Lift a drone's compass away from its power leads. The leads run 8 mm below the deck's top face, 6 mm apart, and carry 42 A; the compass should see less than 3 µT from them. The top of the compass may be no more than 240 mm above the deck.

Your piece fits between two finished fittings, both bored 4.1 mm. The lower bore runs from 3 to 15 mm above the deck, with an M2.5 set screw at 10 mm. The upper fitting is 10 mm tall, bored 7.5 mm deep from below, with its set screw 6 mm under its top face. The compass, 9 mm high, sits on that face and must keep its heading relative to the hub. Expect a 10 N sideways knock at its top. Yearly: 3,000.

For a pair of leads the field is 2 x 10⁻⁷ x 42 A x 6 mm / r², which falls to 3 µT at 130 mm. A rod 140 mm long puts the compass's base 145.5 mm above the deck and 153 mm from the leads: about 2.1 µT, and well under the height limit.

The bores call for 4 mm round stock. A knock at the compass's top acts 140 mm above the lower fitting's mouth: 1,400 N mm / 6.3 mm³ = 220 MPa. That is close to the yield of 6061, so I take 7075-T6, which has about twice the margin and is not magnetic.

The rod is sawn to length. Two flats, 0.5 mm deep and 4 mm long, are milled at 7 and 136.5 mm from its lower end, where the set screws land. They are cut in one set-up and lie in one plane, so they fix the heading. The lower flat is inside its fitting, away from the highest bending.

CAD program (CadQuery, mm):

```python
"""Mast. z = 0 is its lower end, which stands 3 mm above the deck."""

import cadquery as cq

MAST_D = 4
MAST_L = 140
MAST_FLAT, MAST_FLAT_L = 0.5, 4  # seats of the set screws
FOOT_H = 15
FOOT_BORE = 12
FOOT_SET_Z = 10
DISC_H = 10
DISC_BORE = 7.5
DISC_SET_Z = 6
MAST_FLAT_ZS = (FOOT_SET_Z - FOOT_H + FOOT_BORE, MAST_L + DISC_H - DISC_BORE - DISC_SET_Z)

# two flats in one plane keep the compass in line with the hub
flats = (
    cq.Workplane("XZ")
    .pushPoints([(MAST_D / 2, z) for z in MAST_FLAT_ZS])
    .rect(2 * MAST_FLAT, MAST_FLAT_L)
    .extrude(MAST_D / 2, both=True)
)

mast = cq.Workplane("XY").circle(MAST_D / 2).extrude(MAST_L).cut(flats)

result = mast
```
